Two upright walls flank the drive unit of a floor vehicle and take its springs' reaction. One design should serve both sides; that makes 120 a year.

Lengths run from the vehicle's front datum, heights from the base plate on which the wall stands. The sprung cradle reaches 215 mm out from the centreline and a battery tray begins at 249 mm.

- Spring bridge: underside at 332 mm, held by M8 studs at 22 and 98 mm, 227.5 mm from the centreline. Pull per wall is 1.1 kN, 1.6 kN at full spring travel.
- Cradle ear: 20 mm wide, centred at 60 mm, underside at 216 mm. It crosses the wall, rises 13 mm while shifting 11 mm lengthwise, and must be caught after dropping 13 mm.
- M6 fixings: electrical plate on top at 422 mm; bulkhead behind, face at 470 mm, at 140 and 290 mm height; hood stop in front, face at 12 mm, at 180 mm height; gas spring pin in the side, 150 mm along and 315 mm high.

Nearly all the neighbours screw into the wall's edges, so edge thickness decides the plate. I choose 15 mm S355, laser cut and welded to the base: an M8 thread in its edge keeps 3.5 mm of steel on each side. It stands from 220 to 235 mm out, clear of cradle and tray.

The outline is 458 × 332 mm, filling the length between hood stop and bulkhead. A notch 54 mm wide, open at the top, lets the cradle's ear through. It leaves 17 mm before and behind the ear for its 11 mm shift. The notch's floor at 203 mm catches the ear after 13 mm of drop.

The studs stand on the lands beside the notch, with threads 18 mm deep. The M6 edge threads are 14 to 15 mm deep, and the gas spring's pin has a through thread. These are made after welding, so that they sit true on the finished frame.

A 240 × 130 mm window with rounded corners opens the middle.

The model, in CadQuery:

```python
"""Bay wall, drawn lying flat: x is the length from the vehicle's front datum, z the thickness.
y is the height above the floor; the base plate's top is at y = 150, so the brief's heights are 150 less."""

from math import radians, tan
import cadquery as cq

UP, RIGHT, LEFT, BACK = (0, 0, 1), (1, 0, 0), (-1, 0, 0), (0, 1, 0)
PITCH = {3: 0.5, 4: 0.7, 5: 0.8, 6: 1, 8: 1.25, 10: 1.5, 12: 1.75}

STAY_FOOT = (150, 465)
HOOD_STOP_Z = 330
BASE_TOP = 150
WALL_T, WALL_Y, WALL_TOP, NOTCH_W, NOTCH_Z = 15, (12, 470), 482, 54, 353
BULKHEAD_SCREWS = (290, 440)
STEER_Y = 230
SPRING_Y = 60
BRIDGE_STUDS = (SPRING_Y - 76 / 2, SPRING_Y + 76 / 2)
GEAR_FOOT_Y = 422


def tapped(d, depth, plane, points=((0, 0),)):
    """Blind tapped holes, drilled three pitches deeper."""
    core, floor = round(d - PITCH[d] + 0.01, 1), depth + 3 * PITCH[d]
    cutter = (
        cq.Workplane("XZ")
        .polyline([
            (0, 0),
            (d / 2, 0),
            (d / 2, -depth),
            (core / 2, -depth),
            (core / 2, -floor),
            (0, -floor - core / 2 / tan(radians(59))),
        ])
        .close()
        .revolve(360, (0, 0, 0), (0, 1, 0))
        .val()
    )
    return cq.Workplane(plane).pushPoints(points).eachpoint(lambda loc: cutter.moved(loc), True)


front, back = WALL_Y
notch = SPRING_Y - NOTCH_W / 2, SPRING_Y + NOTCH_W / 2

wall = (
    cq.Workplane("XY")
    .polyline([
        (front, BASE_TOP),
        (back, BASE_TOP),
        (back, WALL_TOP),
        (notch[1], WALL_TOP),
        (notch[1], NOTCH_Z),
        (notch[0], NOTCH_Z),
        (notch[0], WALL_TOP),
        (front, WALL_TOP),
    ])
    .close()
    .extrude(WALL_T)
)

window = (
    cq.Workplane("XY")
    .box(240, 130, WALL_T, centered=(True, True, False))
    .edges("|Z")
    .fillet(30)
    .translate((STEER_Y + 10, 265, 0))
)
stay_hole = cq.Workplane("XY").pushPoints([STAY_FOOT]).circle(6 / 2).extrude(WALL_T)
wall = wall.cut(window).cut(stay_hole)

back_face = cq.Plane(origin=(back, 0, WALL_T / 2), xDir=BACK, normal=RIGHT)
front_face = cq.Plane(origin=(front, HOOD_STOP_Z, WALL_T / 2), xDir=UP, normal=LEFT)
top = cq.Plane(origin=(0, WALL_TOP, WALL_T / 2), xDir=LEFT, normal=BACK)

result = (
    wall
    .cut(tapped(6, 14, back_face, [(z, 0) for z in BULKHEAD_SCREWS]))
    .cut(tapped(6, 14, front_face))
    .cut(tapped(8, 18, top, [(-y, 0) for y in BRIDGE_STUDS]))
    .cut(tapped(6, 15, top, [(-GEAR_FOOT_Y, 0)]))
)
```
